A carbon brush takes welding current off the underside of a turntable. This part guides the brush and carries the seat of its spring. Heights are measured down from the table's underside.
- Brush: 32 mm wide, 25 mm thick and 60 mm long, pressed upward. Its centre is 18.6 mm from the face of an insulating plate.
- The plate has two 4.5 mm holes on the brush's centreline, at 18 and 33 mm, with screws from behind.
- The spring's seat takes 24 N at 90 mm. It is held by an M4 screw at 99 mm.
- Nuts under the table sweep past; keep the first 10 mm free.
- The brush must slide freely as it wears, and come out downward.
- Carbon dust and heat from the brush are present.
- 1,500 a year.

The brush needs a straight, smooth way, and the spring must push along it. One milled piece of 6061 aluminium keeps the two in line, and it carries heat away from the brush.

The way is 32.2 x 25.2 mm, 0.2 mm over the brush, and broached square. It is 26 mm high, starts 12 mm below the table and is open at both ends, so dust falls through and a worn brush slides out. The side walls are 1.9 mm and the front wall 1.8 mm.

The back is 6 mm thick, which sets the brush at its distance from the plate and gives the M4 threads their length. Below the way it narrows to a spine 16 mm wide, with 8.5 mm blends. The spring bends the spine with 24 N x 15.6 mm = 374 N mm, or 5.2 MPa beside the seat's screw hole.

CAD program (CadQuery, mm):

```python
"""Brush holder. Its back lies on z = 0; y points up, and the table's underside is at y = 88."""

import cadquery as cq

BRUSH_W = 32
BRUSH_T = 25
BRUSH_PLAY = 0.2
HOLDER_Z, HOLDER_H, HOLDER_WALL, HOLDER_BACK, SPINE_W, SPINE_END, SPINE_BLEND = 50, 26, 2, 6, 16, -16, 8.5
HOLDER_SCREW_Z = (55, 70)
SEAT_Z = -2
SEAT_SCREW = 9
UP = (True, True, False)

POCKET_W, POCKET_T = BRUSH_W + BRUSH_PLAY, BRUSH_T + BRUSH_PLAY
HOLDER_W, HOLDER_T = BRUSH_W + 2 * HOLDER_WALL, HOLDER_BACK + BRUSH_T + HOLDER_WALL
HOLDER_HOLES = (*HOLDER_SCREW_Z, SEAT_Z - SEAT_SCREW)

outline = [
    (-SPINE_W / 2, SPINE_END),
    (SPINE_W / 2, SPINE_END),
    (SPINE_W / 2, HOLDER_Z),
    (HOLDER_W / 2, HOLDER_Z),
    (HOLDER_W / 2, HOLDER_Z + HOLDER_H),
    (-HOLDER_W / 2, HOLDER_Z + HOLDER_H),
    (-HOLDER_W / 2, HOLDER_Z),
    (-SPINE_W / 2, HOLDER_Z),
]
back = (
    cq.Workplane("XY")
    .polyline(outline)
    .close()
    .extrude(HOLDER_BACK)
    .edges("|Z")
    .edges(
        cq.selectors.BoxSelector(
            (-SPINE_W / 2 - 1, HOLDER_Z - 1, 0),
            (SPINE_W / 2 + 1, HOLDER_Z + 1, HOLDER_BACK),
        )
    )
    .fillet(SPINE_BLEND)
)
holes = (
    cq.Workplane("XY")
    .pushPoints([(0, y) for y in HOLDER_HOLES])
    .circle(4 / 2)
    .extrude(HOLDER_BACK)
)

sleeve_plane = cq.Workplane("XY", origin=(0, HOLDER_Z + HOLDER_H / 2, HOLDER_BACK))
pocket = sleeve_plane.box(POCKET_W, HOLDER_H, POCKET_T, centered=UP, combine=False)
sleeve = sleeve_plane.box(
    HOLDER_W, HOLDER_H, HOLDER_T - HOLDER_BACK, centered=UP, combine=False
).cut(pocket)

result = back.cut(holes).union(sleeve)
```
